Between a regulator's range spring and its thin metal diaphragm sits this plate, which spreads the spring's push. Heights are in mm above the diaphragm's flat middle.
- Diaphragm: 0.1 thick, flat to diameter 26, then a wave that rises 0.87. Only the flat may be pressed, and no edge may cut it.
- Spring: 28 outside, 18.4 inside, up to 830 N; it must stay centred.
- A stainless housing guides the plate in a 32 bore, from 1.3 up to a shoulder at 5.2, where the bore narrows to 29.
- Travel: 0.65 down, and 0.2 up, where the shoulder must stop it under overpressure.
- Dry air, no grease; -20 to 65 °C.
- 4,000 a year.

The plate slides dry in stainless steel, so brass is the natural choice: it does not gall, and it turns quickly from bar.

The underside is a pad, flat to 26 mm with a 0.5 mm rounded edge, so that the foil bends round a radius. The pad is 1.5 high, which keeps the wider part about 0.7 clear of the wave at rest.

That wider part is 31.9 across, a loose fit in the 32 bore. Its top is at 5.0, so it meets the shoulder after exactly 0.2 of upward travel. The full thickness also guides the plate: at the bottom of its travel 2 mm of its edge is still in the bore.

A boss 18 wide and 3 high fits inside the spring with 0.2 to spare all round and centres it. The boss has a chamfer to lead the spring on.

The part in CadQuery (millimetres):

```python
"""Diaphragm plate."""

import cadquery as cq

BREAK = 0.2
CHAMFER = 0.5
PLAY = 0.1
PAD_D = 26
PAD_H = 1.5
PAD_R = 0.5
PLATE_D = 32
PLATE_H = 5
BOSS_D = 18
BOSS_H = 3

pad = (
    cq.Workplane("XY")
    .circle(PAD_D / 2 + PAD_R)
    .extrude(PAD_H)
    .faces("<Z")
    .edges()
    .fillet(PAD_R)
)

plate = (
    cq.Workplane("XY", origin=(0, 0, PAD_H))
    .circle((PLATE_D - PLAY) / 2)
    .extrude(PLATE_H - PAD_H)
    .faces(">Z")
    .edges()
    .chamfer(CHAMFER)
    .faces("<Z")
    .edges()
    .chamfer(BREAK)
)

boss = (
    cq.Workplane("XY", origin=(0, 0, PLATE_H))
    .circle(BOSS_D / 2)
    .extrude(BOSS_H)
    .faces(">Z")
    .edges()
    .chamfer(CHAMFER)
)

result = plate.union(pad).union(boss)
```
